At the foot of a floating pump shaft a thrust disc is clamped against a shoulder. This part does the clamping, and it also gives the speed sensor something to count.

Measure from the shaft's lower end, upwards. The shaft has an M16 × 1.5 thread there, and the disc's underside is at 9.5 mm. The magnets can pull the disc down with 600 N. The sensor is a Hall type with its own magnet, 8 mm across. It looks up from 1 mm below the shaft's end, 12 mm off the axis, and needs a step in steel of at least 1.5 mm. The shaft may drop 0.2 mm. All round is a 40 mm bore.

It spins at 30,000 rpm with a balanced rotor, in vacuum. A fitter has to tighten it from below, before the part with the 40 mm bore goes on. 400 a year.

The sensor needs magnetic steel, and the thread needs strength, so this is 42CrMo4. Thread and bearing face are turned in one holding, so the nut sits square on the disc.

It is 30 mm across and 9.5 mm high, which brings its lower face level with the shaft's end, 1 mm from the sensor. The outside reaches past the middle of the sensor and leaves 5 mm to the bore. Five full turns of thread carry 600 N easily. Low-outgassing epoxy in the thread keeps the nut from working loose.

One slot, 6 mm wide and 2 mm deep, runs straight across the lower face. It takes the fitter's key, so no hexagon is needed. It also passes the sensor twice a turn. Because it runs right across, the nut stays balanced.

At 30,000 rpm the stress from spinning is only about 15 MPa.

The model, in FreeCAD:

```python
"""Target nut."""

import FreeCAD as App
import Part
from FreeCAD import Vector

EDGE = 0.5  # chamfer on turned edges
SHAFT_Z = 109
COLLAR_R = 15
NUT_D = 16
NUT_SLOT = (6, 2)
THRUST_Z = 118.5

height = THRUST_Z - SHAFT_Z
nut = Part.makeCylinder(COLLAR_R, height).cut(Part.makeCylinder(NUT_D / 2, height))
nut = nut.makeChamfer(EDGE, [e for e in nut.Edges if isinstance(e.Curve, Part.Circle)])

slot = Part.makeBox(NUT_SLOT[0], 4 * COLLAR_R, NUT_SLOT[1], Vector(-NUT_SLOT[0] / 2, -2 * COLLAR_R, 0))
nut = nut.cut(slot)  # takes the key, and pulses the speed sensor

result = nut
Part.show(result)
```
